At a robot's tail, a chain sprocket drives a mitre gear through this shaft. Distances run along it from the gear's apex. The gear's hub lies from 25.8 to 43 mm and has a splined 20 mm bore with eight teeth 3.08 mm wide and 1.9 mm high; an M6 screw and washer clamp it from the apex side, and gap-filling retaining compound takes up the play in the splines. The middle of its teeth is 27.4 mm from the shaft's axis, and as far from the apex. A needle bearing sits at 60 to 77, the 48 mm sprocket at 88 to 136 and a 6204 bearing at 152 to 166 mm, all with 20 mm bores and loose spacers between them. The sprocket has two opposite keys, 6 x 6 x 45 mm. An encoder's 10 mm shaft enters the far end by 18 mm, inside a 40 mm cover bore that ends at 181 mm. A 6 mm hole in the cover's side, at 170 mm, lets in the key for the screw that holds the encoder. Torque peaks at 120 N m and chain pull at 3.7 kN. Four a year.

Everything threads onto one 20 mm journal from the gear's end and stacks against a 28 mm collar at 166 mm. The collar bears on the 6204's inner ring only. It ends at 180 mm, 1 mm short of the cover, and its 10 mm bore takes the encoder, held by an M4 set screw.

Eight milled grooves, 3.2 mm wide and 2 mm deep, carry the gear. They leave a 16 mm core, which sees about 149 MPa at 120 N m. The chain adds 83 N m of bending between the bearings, where two keyseats weaken the section: about 168 MPa if they face the pull. The gear bends the shaft more. Its teeth take 120 N m as 4.4 kN, 41 mm outside the middle of the needle bearing, which makes 180 N m there, or 229 MPa on the full 20 mm. At the keyseats' near end 138 N m of that are left, square to the chain's 40 N m: together 144 N m and about 290 MPa, or 330 MPa with the torque's shear. The core at the grooves' end comes to about 320 MPa in the same way. Those figures ask for 42CrMo4 instead of mild steel: quenched and tempered, it yields at 750 MPa in this size.

The shaft starts at 26.3 mm, 0.5 mm inside the gear's end, so the washer clamps the gear and not the shaft. It is turned first; grooves and keyseats are milled after.

The model, in CadQuery:

```python
"""Sprocket shaft."""

from math import radians, tan
import cadquery as cq

TUBE_X = 100
MITRE_BACK = 44
MITRE_TOE = 25.8
JOURNAL = 20
MITRE_SHIM = 1
GROOVES = 8
GROOVE_W = 3.2
GROOVE_DEPTH = 2
SPROCKET_KEY_L, KEY_ANGLES = 45, (0, 180)  # keys go in pairs
KEY_W, KEY_DEPTH = 6, 3.5
CHAIN_X = 212
HOUSING_X = 263
PITCH = {6: 1}

SHAFT_TIP = MITRE_TOE + 0.5  # the end washer bears on the hub, not on the shaft
END_GROOVES = (SHAFT_TIP - GROOVE_W, MITRE_BACK - MITRE_SHIM)
SHAFT_COLLAR = HOUSING_X + 3 - TUBE_X

r, end, lead = JOURNAL / 2, SHAFT_COLLAR + 14, 0.5

# Half section of (radius, z), with lead-in chamfers
part = (
    cq.Workplane("XZ")
    .polyline([
        (0, SHAFT_TIP),
        (r - lead, SHAFT_TIP), (r, SHAFT_TIP + lead),
        (r, SHAFT_COLLAR),
        (14 - lead, SHAFT_COLLAR), (14, SHAFT_COLLAR + lead),
        (14, end - lead), (14 - lead, end),
        (5 + lead, end), (5, end - lead),
        (5, end - 21),
        (0, end - 24),
    ])
    .close()
    .revolve(360, (0, 0), (0, 1))
)

# Splines along the journal, between the centres of their round ends
start, stop = END_GROOVES
groove = (
    cq.Workplane("YZ", origin=(r - GROOVE_DEPTH, 0, (start + stop) / 2))
    .slot2D(stop - start + GROOVE_W, GROOVE_W, 90)
    .extrude(GROOVE_DEPTH + 0.2)
)
for k in range(GROOVES):
    part = part.cut(groove.rotate((0, 0, 0), (0, 0, 1), k * 360 / GROOVES))

# End thread, ending in the drill's point
d, depth = 6, 14
core = (d - PITCH[d]) / 2
drilled = depth + 3 * PITCH[d]
end_thread = (
    cq.Workplane("XZ", origin=(0, 0, SHAFT_TIP))
    .polyline([
        (0, 0), (d / 2, 0), (d / 2, depth), (core, depth), (core, drilled),
        (0, drilled + core / tan(radians(59))),
    ])
    .close()
    .revolve(360, (0, 0), (0, 1))
)
part = part.cut(end_thread)

# For DIN 6885 A keys, at angles from the +x side of a shaft
keyseat = (
    cq.Workplane("YZ", origin=(r - KEY_DEPTH, 0, CHAIN_X - TUBE_X))
    .slot2D(SPROCKET_KEY_L, KEY_W, 90)
    .extrude(r + KEY_DEPTH)
)
for angle in KEY_ANGLES:
    part = part.cut(keyseat.rotate((0, 0, 0), (0, 0, 1), angle))

# Cross thread through the collar's wall into the bore
cross_thread = cq.Workplane("XZ", origin=(0, 14, SHAFT_COLLAR + 4)).circle(4 / 2).extrude(11)
part = part.cut(cross_thread)

result = part
```
